On a loader's carriage a pinion runs under a rack. From the carriage's end a hand could follow the channel along the beam into the mesh, and this piece must prevent that. Datum: y up from the pinion's axis, z from the carriage plate toward the beam.

- It mounts on the end edge of the gearbox's plate, which fills z = 0 to 10 and has two M4 threads at y = ±14, z = 5.
- The rack's teeth end at y = 16.5. The lower rail's upper edge is at y = -23.5.
- The rail's seat strip reaches up to y = -16.5, with its face at z = 30. The rack's seat strip begins at y = 16.5, with its face at z = 30 too. The beam's wall is at z = 39.
- All of these pass at up to 1.13 m/s and must not be touched.
- A 12 mm test finger must not get through, nor 50 N bend it.
- 200 a year.

The channel's cross-section is known, so a flat piece that nearly fills it is enough. It is laser-cut from 2 mm DC01 and painted, with no bend.

The foot is 42 mm wide and covers the plate's edge, where two M4 screws hold it. From there a tongue 32 mm wide reaches to z = 28, 2 mm short of the seat strip. It ends 4 mm under the rack's teeth and 4 mm above the rail, so it can't touch either as the carriage runs.

The tongue alone would leave a slot of 11 mm behind its end, to the beam's wall between the strips. The 12 mm test finger doesn't pass that, but only just. A slim finger does, and the mesh is only 33 mm behind the guard, where ISO 13857 asks 100 mm behind a slot of 11 mm. So the tongue has a nose 25 mm wide, from y = -12.5 to 12.5, that reaches on between the strips to z = 35. That leaves 4 mm to each strip and to the beam's wall.

The largest opening left is under the tongue, where the groove in the rail's flank is 3 mm deep: 4 + 3 = 7 mm. The test finger doesn't pass it, and behind a slot of up to 8 mm ISO 13857 asks 20 mm, less than the 33 mm to the mesh.

A push of 50 N at the nose's tip, 25 mm beyond the foot, gives 59 MPa, which DC01 bears without bending for good.

The part in CadQuery (millimetres):

```python
"""Pinion guard. Closes the channel between rack and lower rail, so that no finger reaches the mesh; its nose reaches in between the seat strips."""

import cadquery as cq

CLEARANCE = {3: 3.4, 4: 4.5, 5: 5.5, 6: 6.6, 8: 9, 10: 11, 12: 13.5, 16: 18}
MOUNT = (66, 100, 10)
NIP_GUARD_T, NIP_GUARD_FOOT, NIP_GUARD_Y, NIP_GUARD_H = 2, 42, (-19.5, 12.5), 28
NIP_GUARD_NOSE = (25, 35)  # width, and height from the foot's edge: 4 mm from the strips and the beam's wall

NIP_GUARD_HOLES = [(-14, 0), (14, 0)]  # guard screws

foot = cq.Workplane("XY").box(NIP_GUARD_T, NIP_GUARD_FOOT, MOUNT[2], centered=(False, True, False))
plate = (
    cq.Workplane("XY", origin=(0, NIP_GUARD_Y[0], 0))
    .box(NIP_GUARD_T, NIP_GUARD_Y[1] - NIP_GUARD_Y[0], NIP_GUARD_H, centered=False)
)
nose = cq.Workplane("XY").box(NIP_GUARD_T, *NIP_GUARD_NOSE, centered=(False, True, False))

guard = (
    foot.union(plate)
    .union(nose)
    .faces(">X")
    .workplane(origin=(NIP_GUARD_T, 0, MOUNT[2] / 2))
    .pushPoints(NIP_GUARD_HOLES)
    .hole(CLEARANCE[4])
)

result = guard
```
